- Closes the speed controller's case on a drone's arm and cools the controller.
- The case is 105.3 x 55.3 mm at its rim, which lies 46 mm above the arm's axis.
- Pilot holes in the rim for 2.9 mm tapping screws, heads 5.5 mm across, at 49 mm along and 24 mm across from the middle.
- The power stage, 84 x 44 mm, is glued under it with no other way to lose heat. It draws 50 A from the packs in hover and 135 A at peak.
- Air comes down from the rotor. The blades sweep 86 mm above the arm's axis; stay below 75.
- Damp outdoor air.
- 600 a year.

The lid is a heat sink first. The same section runs along its whole length, so it is sawn from an extrusion in 6063-T6, which extrudes thin fins well and conducts heat well. After that only four holes are drilled, in a jig, and it is anodised.

The base is 2.5 mm thick and flat below, for the glued power stage. Nine fins, 1.6 mm thick and 7 mm high, give about 190 cm2 to the air. A flat lid would have 59 cm2. Gaps of 3 mm let the rotor's air in.

The fins cover only the middle 38 mm of the width. That leaves 2 mm between the outer fin and the screw heads. The holes are 3.4 mm, to allow for the moulded case's tolerance. The top lies 55.5 mm above the arm's axis, well under the blades.

CAD program (CadQuery, mm):

```python
"""Controller lid. x runs along the arm; z = 0 is the underside, which lies on the case's rim, 46 mm above the arm's axis."""

import cadquery as cq

CLEAR = {3: 3.4, 4: 4.5, 8: 8.4}
ESC_L = 106
ESC_W = 56
ESC_LID_HOLES = [(x, y) for x in (-49, 49) for y in (-24, 24)]
LID_T, FIN_H, FIN_T, FIN_PITCH, FINS = 2.5, 7, 1.6, 4.6, 9

lid = (
    cq.Workplane("XY")
    .box(ESC_L, ESC_W, LID_T, centered=(True, True, False))
    .rarray(1, FIN_PITCH, 1, FINS)
    .rect(ESC_L, FIN_T)
    .extrude(LID_T + FIN_H)
    .faces(">Z")
    .edges("|X")
    .fillet(0.6)
)

lid = (
    lid.faces("<Z")
    .workplane(origin=(0, 0, 0))
    .pushPoints(ESC_LID_HOLES)
    .hole(CLEAR[3])
)

result = lid
```
